- Purpose: carry the magnetic flux between neighbouring poles of a small outrunner motor, and hold the magnets against spinning off.
- Magnets: fourteen, 11 mm long, 5.7 mm wide, 1.23 mm thick, 0.6 g each, with a remanence of 1.33 T when warm. Their backs lie on a 33.96 mm circle, from z 8 to z 19 above the motor's seat. The air gap inside them is 0.25 mm.
- Aluminium bell above: its lip, 33.96 mm across, enters this part from the top, and its 37 mm rim seats at z 21.5.
- Below: the motor's leads pass out under this part, lower than z 5.
- Magnets and bell are bonded in, and must slide in without scraping off the glue.
- Duty: 13,500 rpm, 0.6 N m, outdoors.
- Yearly need: 8,000.

Flux needs iron, so this is mild steel, turned and parted from tube and coated against rust. The bore is masked and stays bare, since a coat of paint is 0.02 mm thick or more and would fill the gap for the glue. There the glue itself, wiped over the whole bore, keeps the rust off.

The wall decides the part. The gap sees about 1.33 x 1.23 / 1.48 = 1.1 T. Half a magnet's flux, 1.1 T x 2.85 x 11 mm, runs through the wall. With 1.5 mm of wall and 14.5 mm of height that gives 1.6 T, just below the steel's knee. A 1.2 mm wall would see 2.0 T and saturate.

The height runs from z 7 to the bell's rim at z 21.5, so the steel overhangs the magnets at both ends and helps to carry their flux. The outside is 37 mm, flush with the rim, and the bore is 34 mm, which leaves 0.02 mm a side for glue.

A lead-in 0.3 mm deep and 0.8 mm long at each end guides magnets and bell. At full speed each magnet pulls outward with about 20 N, which presses it onto the ring.

The model, in CadQuery:

```python
"""Flux ring."""

import cadquery as cq

RING_D, RING_Z, RING_H, RING_LEAD_IN = 37, 7, 14.5, (0.3, 0.8)
RING_BORE = 34  # the wall carries the magnets' flux below the steel's knee

ring = (
    cq.Workplane("XZ", origin=(0, 0, RING_Z))
    .polyline([
        (RING_D / 2, 0),
        (RING_D / 2, RING_H),
        # lead-ins for the magnets and the bell
        (RING_BORE / 2 + RING_LEAD_IN[0], RING_H),
        (RING_BORE / 2, RING_H - RING_LEAD_IN[1]),
        (RING_BORE / 2, RING_LEAD_IN[1]),
        (RING_BORE / 2 + RING_LEAD_IN[0], 0),
    ])
    .close()
    .revolve(360, (0, 0), (0, 1))
)

result = ring
```
